A crawler's tether ends in this barrel, which couples to a jointed knuckle and passes a pull of 4.4 kN. Measured from its mouth, the knuckle's nose (18.75 mm, with a keyway 3.1 mm wide) enters 10 mm and seats there, and a union sleeve with an M27 × 1.5 thread draws the two together. A seven-way insert, 12 mm wide over its first 5 mm with a 9.5 mm rear, faces the nose at 10 mm. From the rear comes the cable anchor: a 20.25 mm nose with an O-ring, from 21 to 26.4 mm, then 22.45 mm up to 49 mm. It must not turn, and an M24 × 1.5 nut holds it. A locating transmitter, 36 × 16 mm, sits on the side, with two M3 screws 14 mm apart. It lies under 1 bar of sewage. Quantity: 150 a year.

The pull enters at the rear thread and leaves at the front one, so the barrel is one turned piece of stainless 316, 57 mm long. The weakest ring is the M27 thread's root over the 18.8 mm bore: 4,400 N / 220 mm² = 20 MPa.

The nose seats metal on metal at 10 mm. A recess 1.15 mm deep round the insert holds an O-ring there. A 3 mm pin in the mouth finds the nose's keyway before the contacts meet.

Behind the insert the bore opens in steps to 15, 20.3 and 22.5 mm. The anchor's O-ring seals in the 20.3 mm step. The two M6 set screws that stop the anchor turning, and the transmitter's M3 holes, all lie behind it, on the wet side, and cannot leak inward.

The body is 36 mm thick, with a flat for the transmitter and three holes for a pin spanner.

The model, in build123d:

```python
"""Plug barrel. Its mouth lies at z = 55, and z runs from there toward the tether."""

import math
from build123d import *

def polar(radius, angle, centre=(0, 0)):
    return centre[0] + radius * math.cos(math.radians(angle)), centre[1] + radius * math.sin(math.radians(angle))


PRESS = 0.02
LEAD_IN = 0.4
CORD_DEPTH = 1.15
CORD_GROOVE = 2
INSERT_D = 12
INSERT_SEAT = 5
INSERT_BORE = 10
MATE_Z = 55
PLUG_Z = 68
PLUG_END = 112
PILOT_D, CONTACT_Z = 18.8, 65  # the knuckle's nose, which enters the plug and seats metal on metal round an O-ring
KEY_PIN = (3, 4)
KEY_PIN_Z = 58
PLUG_D = 36
SPANNER_HOLES, SPANNER_HOLE, SPANNER_Z, PLUG_RING_Z = (88, 208, 328), (3.5, 3), 75, 107
SLEEVE_M = 27
NUT_M = 24
NUT_THREAD = 10
ANCHOR_D, ANCHOR_Z, ANCHOR_SCREWS, ANCHOR_ANGLE = 22.5, 76, (85, 97), -75
ANCHOR_NOSE_D = 20.3
ANCHOR_STEP = 81.2
WIRE_ROOM_D = 15
WIRE_ROOM_Z = 72
SONDE_Z = 92
SONDE_SEAT = 16.5
SONDE_SCREWS = (-7, 7)


def radial(radius, angle, z):
    """A place on a round piece: its z points outward, its x along the piece."""
    return Location(Plane((*polar(radius, angle), z), x_dir=(0, 0, 1), z_dir=(*polar(1, angle), 0)))


def outline(rows, corner=fillet):
    points = [row[:2] for row in rows]
    if sum(a[0] * b[1] - a[1] * b[0] for a, b in zip(points, points[1:] + points[:1])) < 0:
        points.reverse()
    with BuildSketch() as sketch:
        Polygon(*points, align=None)
        for x, y, size in (row for row in rows if len(row) > 2):
            corner(sketch.vertices().sort_by_distance((x, y, 0))[0], size)
    return sketch.sketch


def section(rows):
    return Plane.XZ * outline([(d / 2, *rest) for d, *rest in rows], chamfer)


def block(xs, ys, zs, mode=Mode.ADD):
    with Locations(tuple(sum(pair) / 2 for pair in (xs, ys, zs))):
        Box(*(abs(b - a) for a, b in (xs, ys, zs)), mode=mode)


def drilled(places, d, depth):
    with Locations(*places):
        Cylinder(d / 2, depth, align=(Align.CENTER, Align.CENTER, Align.MAX), mode=Mode.SUBTRACT)


PLUG_SECTION = [(INSERT_BORE, CONTACT_Z + INSERT_SEAT), (INSERT_D, CONTACT_Z + INSERT_SEAT), (INSERT_D, CONTACT_Z + CORD_DEPTH),
                (INSERT_D + 2 * CORD_GROOVE, CONTACT_Z + CORD_DEPTH), (INSERT_D + 2 * CORD_GROOVE, CONTACT_Z), (PILOT_D, CONTACT_Z),
                (PILOT_D, MATE_Z, LEAD_IN), (SLEEVE_M, MATE_Z, 1), (SLEEVE_M, PLUG_Z - 3), (SLEEVE_M - 2.3, PLUG_Z - 3), (SLEEVE_M - 2.3, PLUG_Z), (PLUG_D, PLUG_Z, 1),
                (PLUG_D, PLUG_RING_Z), (PLUG_D - 1, PLUG_RING_Z), (PLUG_D - 1, PLUG_RING_Z + 2), (PLUG_D, PLUG_RING_Z + 2), (PLUG_D, PLUG_END, 1),
                (NUT_M, PLUG_END), (NUT_M, PLUG_END - NUT_THREAD), (ANCHOR_D, PLUG_END - NUT_THREAD), (ANCHOR_D, ANCHOR_STEP), (ANCHOR_NOSE_D, ANCHOR_STEP, 0.8),
                (ANCHOR_NOSE_D, ANCHOR_Z), (WIRE_ROOM_D, ANCHOR_Z), (WIRE_ROOM_D, WIRE_ROOM_Z), (INSERT_BORE, WIRE_ROOM_Z)]

with BuildPart() as barrel:
    revolve(section(PLUG_SECTION), Axis.Z)
    block((SONDE_SEAT, PLUG_D), (-PLUG_D, PLUG_D), (PLUG_Z, PLUG_END), Mode.SUBTRACT)
    drilled([radial(SONDE_SEAT, 0, SONDE_Z + z) for z in SONDE_SCREWS], 3, SONDE_SEAT)
    drilled([radial(PLUG_D / 2, ANCHOR_ANGLE, z) for z in ANCHOR_SCREWS], 6, PLUG_D / 2)
    drilled([radial(PLUG_D / 2, angle, SPANNER_Z) for angle in SPANNER_HOLES], *SPANNER_HOLE)
    drilled([radial(SLEEVE_M / 2, 0, KEY_PIN_Z)], KEY_PIN[0] - PRESS, SLEEVE_M / 2)

result = barrel.part
```
